The body shell of an indoor robot, 100 a year, covers drives and electronics, guards the wheels and carries a tray. From the middle of its lower edge (x rearward, z up) it meets a flush floor plate, 307.4×182.4×2, with M3 screws at x ±60, y ±85, and 78×18 wheels about x ±93, y ±104.5, z 16, whose bearing blocks, 40 wide and 26.5 high, stand on the floor and end at y ±93.5. At z 78 stand four square tubes, 20 outside and 17 inside, at x ±116, y ±77.5, each pulled down with 875 N by an M4 screw 3.5 ahead of its middle into a 32×20×2 nut plate, which an M3 screw 10 further ahead holds to the deck; a 202×155 hatch lies between them, a range sensor sits on the nose, a switch, two lamps and two sockets face rearward, a camera's lead with its 9.8×4.5 plug and a stop button's two wires with their terminals pass up through the deck into the front right tube, and a hand may press any wheel guard with 100 N.

At 100 a year a mould is out, and the shell joins deck, walls, guards and a rear recess. I sinter it in PA12 as one piece, deck down, and the powder comes out through the open bottom.

Walls are 2 thick. The rim is 4.5, with a rebate 3 wide and 2 deep for the floor. Sintering strays by about 0.3%, or 0.94 over 312, so the floor gets 0.8 of play a side. The openings for the bearing blocks have the same play and run out at the rim, so the shell can be lowered over them.

The guards have a bore of R43, at most 4 clear of the tyres, and are hollow with 1.5 skins. Under each tube the deck is 8 thick, with gussets to the wall; a rib joins each pair of pads. Low square spigots find the tubes. A kerb 1.3 high round the hatch opening turns spills away.

The model, in CadQuery:

```python
"""Tub."""

import math
import cadquery as cq

SHEET = 2  # sheet metal
PLAY = 0.3  # a side, between printed pieces that slide or slip together
LEAD_IN = 0.5
M2_CLEAR, M3_CLEAR, M4_CLEAR = 2.4, 3.4, 4.5
M3_INSERT, INSERT_L, SHORT_INSERT_L = 4, 6, 4  # heat-set inserts: hole and lengths
TYRE_D = 78
WHEELBASE = 186
AXLE_Z = TYRE_D / 2
BRACKET_CORNER = 3
BLOCK_W = 40
BLOCK_TOP = 12.5
BLOCK_CROWN = 12
BLOCK_SHOULDER = 4.5
TUB_L, TUB_W, TUB_H, TUB_R, TUB_Z = 312, 187, 78, 16, 23
WALL, RIB, ROOT_R = 2, 2, 0.8
LEDGE_T, LEDGE_H, REBATE = 4.5, 5, 3  # the wall is thicker at its rim, where it stands on the floor
FLOOR_PLAY = 0.8
DECK_RIB_H, GUSSET_H, SKIRT_H = 9, 9, 5  # between the posts, beside them and round the opening
FENDER_R, FENDER_W, TAB_END, TAB_H = 51, 22, 56, 6
FENDER_BORE, TAB_START = 43, 42  # the tabs stand 3 clear of the tyre
FENDER_SKIN = 1.5  # hollow from inside the tub
FLOOR_SCREWS, FLOOR_LUG_D, FLOOR_LUG_H = (120, 170), 9, 10  # lugs on the side walls take the floor's screws
VENT_W = 2
HATCH_SCREWS = (178, 132)
OPENING, OPENING_R, HATCH_BOSS_D = (186, 114), 12, 8.5  # under the hatch
KERB_H = 1.3
PANEL_W, PANEL_H, PANEL_R, PANEL_T = 112, 30, 5, 3  # recess in the rear wall for switch, lamps and sockets
PANEL_X, PANEL_Z, PANEL_PITCH, PANEL_VENT_L = 144, 70, 20, 28  # warm air leaves through its roof
RANGER_Z = 71.5
RANGER_SCREWS = [(-15.5, -6.5), (15.5, 6.5)]
RANGER_HOLE = 14
POST = 20
POST_X = 116
POST_Y = 77.5
POST_WALL, SPIGOT_H = 1.5, 4  # the spigots only find the posts; the tie screws clamp their ends
SPIGOT = POST - 2 * POST_WALL - 2 * PLAY
POSTS = [(x, y) for x in (-POST_X, POST_X) for y in (-POST_Y, POST_Y)]
TIE_OFFSET = 3.5
TIES = [(x - TIE_OFFSET, y) for x, y in POSTS]
NUT_PLATE_L, NUT_PLATE_W, NUT_PLATE_SCREW, DECK_PAD = 32, 20, 10, 8  # under the deck's pad at each post; its screw ahead of the tie screw
WAY, WAY_OFFSET = (6, 12), 5.5  # the window that passes the camera's plug and the stop button's terminals, behind the front right post's middle
WAY_LIP, WAY_LIP_H = 1, 4  # under the deck it keeps the leads off the nut plate's edges
WAY_X = WAY_OFFSET - POST_X
ROCKER_CUT = (19.4, 13)
JACK_HOLE = 12.3
JACK_FLATS = 11
LAMP_HOLE = 8.3
FRONT = (-1, 0, 0)
REAR = (1, 0, 0)
WHEELS = {"front left": (-1, -1), "front right": (-1, 1), "rear left": (1, -1), "rear right": (1, 1)}


def corners(size):
    """The four corners of a rectangle about the origin."""
    return [(i * size[0] / 2, j * size[1] / 2) for i in (-1, 1) for j in (-1, 1)]


def facing(point, way):
    """A plane at the point of an upright face; its z looks that way and its y is up."""
    return cq.Plane(origin=point, xDir=(-way[1], way[0], 0), normal=way)


def on_wall(way, height, x=0):
    """A plane on the outside of the tub's wall, so high above the rim."""
    return facing((x + way[0] * TUB_L / 2, way[1] * TUB_W / 2, height), way)


def level(z):
    """A level workplane at that height above the rim."""
    return cq.Workplane("XY", origin=(0, 0, z))


def rounded(length, width, radius):
    """A rectangle with round corners."""
    return cq.Sketch().rect(length, width).vertices().fillet(radius)


def opening(inset=0):
    """The deck's opening."""
    return rounded(OPENING[0] - 2 * inset, OPENING[1] - 2 * inset, OPENING_R - inset)


def block_outline(gap=0):
    """The bearing block about the wheel's axis, carried down past the rim."""
    side, crown, low = BLOCK_W / 2 + gap, BLOCK_CROWN / 2 + gap, -AXLE_Z
    half = [(side, low), (side, BLOCK_SHOULDER + gap), (crown, BLOCK_TOP + gap)]
    return half + [(-x, y) for x, y in reversed(half)]


def arch(outer, bore, base):
    """A half ring, cut off at that height above its centre."""
    return (
        cq.Sketch()
        .circle(outer)
        .circle(bore, mode="s")
        .push([(0, base - outer)])
        .rect(3 * outer, 2 * outer, mode="s")
        .reset()
    )


FENDERS = [on_wall((0, j, 0), AXLE_Z - TUB_Z, i * WHEELBASE / 2) for i, j in WHEELS.values()]
NOSE = on_wall(FRONT, RANGER_Z - TUB_Z)


def tub_outline(inset=0):
    return rounded(TUB_L - 2 * inset, TUB_W - 2 * inset, TUB_R - inset)


def fender(wall):
    """About the wheel's axis; z = 0 is the wall's outside, and its root reaches into the tub's corner."""
    length = FENDER_W + 2 * WALL
    guard = (
        cq.Workplane(wall)
        .workplane(offset=-2 * WALL)
        .placeSketch(arch(FENDER_R, FENDER_BORE, 0))
        .extrude(length)
    )
    tabs = (
        cq.Workplane(wall)
        .workplane(offset=-2 * WALL)
        .pushPoints([(i * (TAB_START + TAB_END) / 2, TAB_H / 2) for i in (-1, 1)])
        .rect(TAB_END - TAB_START, TAB_H)
        .extrude(length)
    )
    return guard.union(tabs)


def nut_plate_outline(gap=0):
    """About the tie screw."""
    return rounded(NUT_PLATE_L + 2 * gap, NUT_PLATE_W + 2 * gap, BRACKET_CORNER + gap)


under, pad = TUB_H - WALL, TUB_H - DECK_PAD
panel = facing((PANEL_X, 0, PANEL_Z - TUB_Z), REAR)

tub = level(0).placeSketch(tub_outline()).extrude(TUB_H)
for wall in FENDERS:
    tub = tub.union(fender(wall))
cavity = (
    level(LEDGE_H)
    .placeSketch(tub_outline(WALL))
    .extrude(under - LEDGE_H)
    .faces(">Z")
    .edges()
    .fillet(ROOT_R)
)
tub = (
    tub.cut(cavity)
    .cut(level(0).placeSketch(tub_outline(LEDGE_T)).extrude(LEDGE_H))
    .cut(level(0).placeSketch(tub_outline(LEDGE_T - REBATE)).extrude(SHEET))
)
rim = tub.faces("<Z").val().innerWires()[0]
tub = tub.newObject(rim.Edges()).chamfer(LEAD_IN)

for wall in FENDERS:
    hollow = (
        cq.Workplane(wall)
        .workplane(offset=-2 * WALL)
        .placeSketch(arch(FENDER_R - FENDER_SKIN, FENDER_BORE + FENDER_SKIN, TAB_H))
        .extrude(2 * WALL + FENDER_W - FENDER_SKIN)
    )
    # open at the rim, so that the tub comes down over the bearing block
    window = cq.Workplane(wall).polyline(block_outline(FLOOR_PLAY)).close().extrude(-LEDGE_T)
    tub = tub.cut(hollow).cut(window)

# a lug with an insert, and a rib from it up the wall
reach = (TUB_W - FLOOR_SCREWS[1] - WALL) / 2
rib_start = M3_INSERT / 2 + 1
lug = (
    level(0)
    .circle(FLOOR_LUG_D / 2)
    .extrude(FLOOR_LUG_H)
    .union(level(0).box(reach, FLOOR_LUG_D, FLOOR_LUG_H, centered=(False, True, False)))
    .union(
        level(0)
        .box(reach - rib_start, RIB, under - SHEET, centered=(False, True, False))
        .translate((rib_start, 0, 0))
    )
    .cut(level(0).circle(M3_INSERT / 2).extrude(INSERT_L))
    .cut(level(0).circle(M3_CLEAR / 2).extrude(FLOOR_LUG_H))
)
for x, y in corners(FLOOR_SCREWS):
    turned = lug.rotate((0, 0, 0), (0, 0, 1), math.copysign(90, y))
    tub = tub.union(turned.translate((x, y, SHEET)))

# ribs between the posts, bosses for the hatch
tub = tub.union(
    level(under - DECK_RIB_H).rarray(2 * POST_X, 1, 2, 1).rect(RIB, 2 * POST_Y).extrude(DECK_RIB_H)
).union(
    level(under - SKIRT_H).rarray(*HATCH_SCREWS, 2, 2).circle(HATCH_BOSS_D / 2).extrude(SKIRT_H)
)

# skirt and kerb round the opening
tub = tub.union(
    level(under - SKIRT_H).placeSketch(opening(-RIB)).extrude(SKIRT_H + WALL + KERB_H)
).cut(level(0).placeSketch(opening()).extrude(TUB_H + KERB_H))
tub = (
    tub.copyWorkplane(level(TUB_H))
    .rarray(*HATCH_SCREWS, 2, 2)
    .cboreHole(M3_CLEAR, M3_INSERT, INSERT_L, WALL + SKIRT_H)
)

# a square pilot for each post's end
spigots = (
    level(TUB_H)
    .pushPoints(POSTS)
    .rect(SPIGOT, SPIGOT)
    .extrude(SPIGOT_H)
    .faces(">Z")
    .edges()
    .chamfer(2 * LEAD_IN)
)
tub = tub.union(spigots)

# a pad under each post
tub = tub.union(
    level(pad).pushPoints(TIES).placeSketch(nut_plate_outline(PLAY)).extrude(DECK_PAD - WALL)
)
# a gusset at each end of it joins it to the wall
gussets = (
    level(under - GUSSET_H)
    .pushPoints([(x + i * (NUT_PLATE_L + RIB) / 2, y) for x, y in TIES for i in (-1, 1)])
    .rect(RIB, TUB_W - 2 * POST_Y - WALL)
    .extrude(GUSSET_H)
)
tub = tub.union(gussets).cut(
    level(pad).pushPoints(TIES).placeSketch(nut_plate_outline(PLAY)).extrude(-GUSSET_H)
)
plate_screws = [(x - NUT_PLATE_SCREW, y) for x, y in TIES]
tub = tub.cut(
    level(pad).pushPoints(plate_screws).circle(M3_INSERT / 2).extrude(SHORT_INSERT_L)
).cut(level(pad).pushPoints(plate_screws).circle(M3_CLEAR / 2).extrude(INSERT_L + LEAD_IN))
tub = (
    tub.copyWorkplane(level(TUB_H + SPIGOT_H))
    .pushPoints(TIES)
    .cskHole(M4_CLEAR, M4_CLEAR + 2 * LEAD_IN, 90, SPIGOT_H + DECK_PAD)
)

lip = (
    level(pad)
    .center(WAY_X + (WAY_LIP + PLAY) / 2, POST_Y)
    .rect(WAY[0] + WAY_LIP - PLAY, WAY[1] + 2 * WAY_LIP)
    .extrude(-WAY_LIP_H)
)
tub = tub.union(lip).cut(
    level(pad).center(WAY_X, POST_Y).box(*WAY, 2 * (DECK_PAD + SPIGOT_H))
)

# the rear recess
tub = tub.union(
    cq.Workplane(panel)
    .workplane(offset=-PANEL_T)
    .placeSketch(rounded(PANEL_W + 2 * WALL, PANEL_H + 2 * WALL, PANEL_R + WALL))
    .extrude(TUB_L / 2 - PANEL_X + PANEL_T)
).cut(
    cq.Workplane(panel)
    .placeSketch(rounded(PANEL_W, PANEL_H, PANEL_R))
    .extrude(TUB_L / 2 - PANEL_X)
)
vents = (
    level(PANEL_Z - TUB_Z + PANEL_H / 2)
    .center((PANEL_X + TUB_L / 2 - WALL) / 2, 0)
    .rarray(2 * VENT_W, PANEL_VENT_L + 2 * WALL, 2, 3)
    .rect(VENT_W, PANEL_VENT_L)
    .extrude(WALL)
)
tub = tub.cut(vents)

# rocker, lamp, USB socket, lamp, charge socket
rocker = cq.Workplane(panel).center(-2 * PANEL_PITCH, 0).rect(*ROCKER_CUT).extrude(-PANEL_T)
lamps = (
    cq.Workplane(panel)
    .pushPoints([(-PANEL_PITCH, 0), (PANEL_PITCH, 0)])
    .circle(LAMP_HOLE / 2)
    .extrude(-PANEL_T)
)
jacks = (
    cq.Workplane(panel)
    .pushPoints([(0, 0), (2 * PANEL_PITCH, 0)])
    .circle(JACK_HOLE / 2)
    .extrude(-PANEL_T)
    .intersect(cq.Workplane(panel).rect(PANEL_W, JACK_FLATS + PLAY).extrude(-PANEL_T))
)
tub = tub.cut(rocker).cut(lamps).cut(jacks)

tub = tub.cut(cq.Workplane(NOSE).circle(RANGER_HOLE / 2).extrude(-WALL)).cut(
    cq.Workplane(NOSE).pushPoints(RANGER_SCREWS).circle(M2_CLEAR / 2).extrude(-WALL)
)

result = tub
```
